The back half of the case round a robot's touch computer.

- Datum: the steel bracket's front face, level with the picture's centre. Depth counts forward.
- Bracket: 3 mm thick, 4.5 mm holes on a 75 mm square centred 23 mm below the datum; 22 mm cable hole 30 mm below it.
- A thin body cover stands between, front face at depth 7, with 13 mm holes on the same square. It must carry no load.
- Computer: 230 × 150 × 12 mm, centred on the datum, with M4 threads 9 mm deep on that square.
- Front bezel: meets the housing at depth 18. Outline 242 × 184 mm, corners 10 mm, centre 6 mm above the datum. Its four 2.2 mm screws enter from behind at x ±100, 80 mm below and 90 mm above.
- A 24 × 9 mm sensor, 8 mm thick, sits in the bezel's lower edge. Its face is 87 mm below, at depth 22, and looks down, tilted 25 degrees forward.
- Load: a 40 N press at the screen's edge.
- 150 a year.

A press on the glass should reach the steel bracket without touching the body cover. Four bosses, 11 mm thick, do that. They pass the cover's 13 mm holes with 1 mm all round and stand between bracket and computer, 11.6 mm long. The housing's back stays 1 mm clear of the cover.

A 40 N press at the edge, 78 mm outside the bosses, pulls the far pair with 40 × 78 / 75 = 42 N, which is little for M4. A 20 mm screw passes bracket and boss and engages 5.4 mm of the computer's thread.

The rest is a tray with 2 mm walls, 10 mm deep to the seam. The bezel screws sit in 5.2 mm wells with 4 mm of nylon under their heads. The sensor's seat crosses the seam, so the lower wall follows its tilt.

Bosses on both faces and a tilted seat would complicate a mould. Nylon powder printing needs none, and paint gives the finish.

CAD program (build123d, mm):

```python
"""Screen housing.

The constants give places on the robot: z up from the floor, y toward its back.
The part's own origin is 8 ahead of the bracket's front face, level with the picture's middle, with y up and z forward.
Only BEZEL_SCREWS, MODULE_SEAT, SCREEN_SEAM and SCREEN_CAMERA_Z count from that origin.
"""

import functools
from build123d import *

SIDES = (1, -1)  # left, right
CUT = Mode.SUBTRACT
CLEARANCE = {2: 2.4, 3: 3.4, 4: 4.5, 5: 5.5, 6: 6.6}  # ISO 273 medium
WINDOW_L = 24
WINDOW_W = 9
LEAD_HOLE_D = 22
REAR_Y = 211
SCREEN_W, SCREEN_H, SCREEN_T, SCREEN_Z, SCREEN_BACK = 242, 184, 18, 1021, -225
DISPLAY_W, DISPLAY_H, DISPLAY_Z = 217, 136, 1015
MODULE_SEAT = 3.6
SCREEN_SEAM = 10
BEZEL_SCREWS = [(s * 100, z) for s in SIDES for z in (-80, 90)]
VESA = 75
VESA_Z = 992
HANGER_Y = -217
SCREEN_LEAD_Z = 985
DROP_Y, DROP_Z, DROP_TILT, DROP_T = (SCREEN_BACK - 14, REAR_Y + 9), 928, 25, 8  # drop sensors, tilted outward from straight down; only the front one, under the screen, matters here: it sits in the bezel, and its seat crosses the seam into this part
DROP_LEAD_HOLE = 8
SHELL = 2


def rod(d, start, end, mode=Mode.ADD):
    """A cylinder between two points, added to the piece being built or cut from it."""
    way = Vector(end) - Vector(start)
    add(Solid.make_cylinder(d / 2, way.length, Plane(start, z_dir=way)), mode=mode)


def grid(at, spans):
    """Four points round a centre."""
    return [(at[0] + i * spans[0] / 2, at[1] + j * spans[1] / 2) for i in SIDES for j in SIDES]


def slot(length, width, angle=0):
    with BuildSketch() as sketch:
        SlotOverall(length, width, rotation=angle)
    return sketch.sketch


def panel(width, height, r):
    with BuildSketch() as sketch:
        RectangleRounded(width, height, r)
    return sketch.sketch


def facing(y, x=0, z=0):
    """An upright plane at y whose normal points to the front."""
    return Plane((x, y, z), x_dir=(1, 0, 0), z_dir=(0, -1, 0))


def pierce(openings, plane, reach):
    """Cuts round holes and slots (u, v, size along u, size along v) through the piece being built."""
    with BuildSketch(plane) as sketch:
        for u, v, along_u, along_v in openings:
            with Locations((u, v)):
                if along_u == along_v:
                    Circle(along_u / 2)
                else:
                    SlotOverall(max(along_u, along_v), min(along_u, along_v), rotation=0 if along_u > along_v else 90)
    extrude(sketch.sketch, reach, both=True, mode=CUT)


def holes(d, points):
    return [(u, v, d, d) for u, v in points]


SEAT = 0.3  # play of a sensor that is glued into its hole
VESA_HOLES = grid((0, VESA_Z), (VESA, VESA))
DROP_SEATS = [Pos(0, y, DROP_Z) * Rot(180 - s * DROP_TILT, 0, 0) for y, s in zip(DROP_Y, SIDES)]  # front and rear; each sensor looks along its z
SCREEN_AT = facing(SCREEN_BACK, z=DISPLAY_Z).location
SCREEN_CAMERA_Z, SCREEN_CAMERA_D = DISPLAY_H / 2 + 15, 8  # above the display's middle


@functools.cache
def screen_case():
    """Housing and bezel as one. Its back is z = 0 and its front +z; the origin is behind the picture's middle."""
    rise, seat = SCREEN_Z - DISPLAY_Z, Plane(SCREEN_AT.inverse() * DROP_SEATS[0])
    with BuildPart() as part:
        extrude(Pos(0, rise) * panel(SCREEN_W, SCREEN_H, 10), SCREEN_T)
        fillet(part.edges().group_by(Axis.Z)[0], 3)
        fillet(part.edges().group_by(Axis.Z)[-1], 2)
        extrude(Pos(0, rise, SHELL) * panel(SCREEN_W - 2 * SHELL, SCREEN_H - 2 * SHELL, 8), SCREEN_T - 2 * SHELL, mode=CUT)
        extrude(Pos(0, 0, SCREEN_T) * panel(DISPLAY_W + 1, DISPLAY_H + 1, 1), -SHELL, mode=CUT)
        for x, z in VESA_HOLES:
            rod(11, (x, z - DISPLAY_Z, SCREEN_BACK - HANGER_Y), (x, z - DISPLAY_Z, MODULE_SEAT))
        for x, z in BEZEL_SCREWS:
            rod(8.6, (x, z, SHELL), (x, z, SCREEN_T - SHELL))
            rod(5.2, (x, z, 0), (x, z, SCREEN_SEAM - 4), CUT)
            rod(2.6, (x, z, 0), (x, z, SCREEN_SEAM), CUT)
            rod(1.7, (x, z, 0), (x, z, SCREEN_T - 1.5), CUT)
        openings = holes(CLEARANCE[4], VESA_HOLES) + holes(LEAD_HOLE_D, [(0, SCREEN_LEAD_Z)])
        pierce(openings, Plane((0, -DISPLAY_Z, 0)), 10)
        pierce(holes(SCREEN_CAMERA_D + SEAT, [(0, SCREEN_CAMERA_Z)]), Plane.XY.offset(SCREEN_T), 3)
        extrude(seat * slot(WINDOW_L + 2 * SHELL, WINDOW_W + 2 * SHELL), -DROP_T - 1.2)  # the front drop sensor's seat
        extrude(seat * slot(WINDOW_L + SEAT, WINDOW_W + SEAT), DROP_T, both=True, mode=CUT)
        extrude(seat * Pos(0, -WINDOW_W / 4) * panel(DROP_LEAD_HOLE, WINDOW_W, 1).moved(Pos(0, 0, -DROP_T)), -SHELL, mode=CUT)
    return part.part


whole = screen_case()
plane = Plane.XY.offset(SCREEN_SEAM)
keep = Keep.BOTTOM

with BuildPart() as part:
    add(whole)
    split(bisect_by=plane, keep=keep)

result = part.part
```
